Air that leaks in between dust bin and fan is suction lost at the floor. The same sealing ring should work at two places along the outlet, one on either side of the bin's rear wall.

Both share the outlet's axis. The hole in the wall has a diameter of 26 mm, as have the openings that it meets.
- Outside, the fan's flat seat is 36 mm wide, and 2.7 mm from the wall. The bin slides past this ring, across its face, each time it is lifted out; its lower edge is chamfered by 1.4 mm.
- Inside, the filter's frame is flat and 2.8 mm from the wall.

The pressure difference is up to 800 Pa. The bin is put in by hand, so the ring must not push hard. It meets fine dust and weekly use. 100,000 a year, counting both places.

Two gaps of nearly the same width can share a ring if it is soft enough. I take self-adhesive foam, cut on a steel-rule die. Rubber would seal too, but would push the bin away and drag when it slides.

The ring is 4 mm thick. In the 2.7 mm gap it is squeezed by 32%, and in the 2.8 mm gap by 30%. That takes up a few tenths of error in the mouldings and still leaves light contact.

Inside, it is 26 mm wide, flush with the openings, so it neither narrows the air's way nor leaves a groove for fluff. Outside, it measures 35 mm. That gives a sealing face of 4.5 mm and keeps 0.5 mm inside the edge of the fan's seat.

Its adhesive side goes on the fan's seat and on the filter's frame. The bin's wall then slides over, or rests on, the bare foam.

The model, in build123d:

```python
"""Fan gasket."""

from build123d import *

DRAFT = 1.0
EYE_D = 26


def discs(points, d):
    with BuildSketch() as sketch:
        with Locations(*points):
            Circle(d / 2)
    return sketch.sketch


def drafted(outline, z0, z1, draft=DRAFT):
    """The outline, true at z0, narrowing by the draft toward z1."""
    faces = [face if face.normal_at().Z > 0 else -face for face in outline.faces()]
    solids = extrude(faces, amount=abs(z1 - z0), taper=draft, mode=Mode.PRIVATE).solids()
    return [Pos(0, 0, z0) * (solid if solid.center().Z * (z1 - z0) > 0 else solid.mirror(Plane.XY)) for solid in solids]


def pad(outline, z0, z1, draft=DRAFT):
    add(drafted(outline, z0, z1, draft))


# One on either side of the bin's outlet
with BuildPart() as gasket:
    pad(discs([(0, 0)], EYE_D + 9) - discs([(0, 0)], EYE_D), 0, 4, 0)

result = gasket.part
```
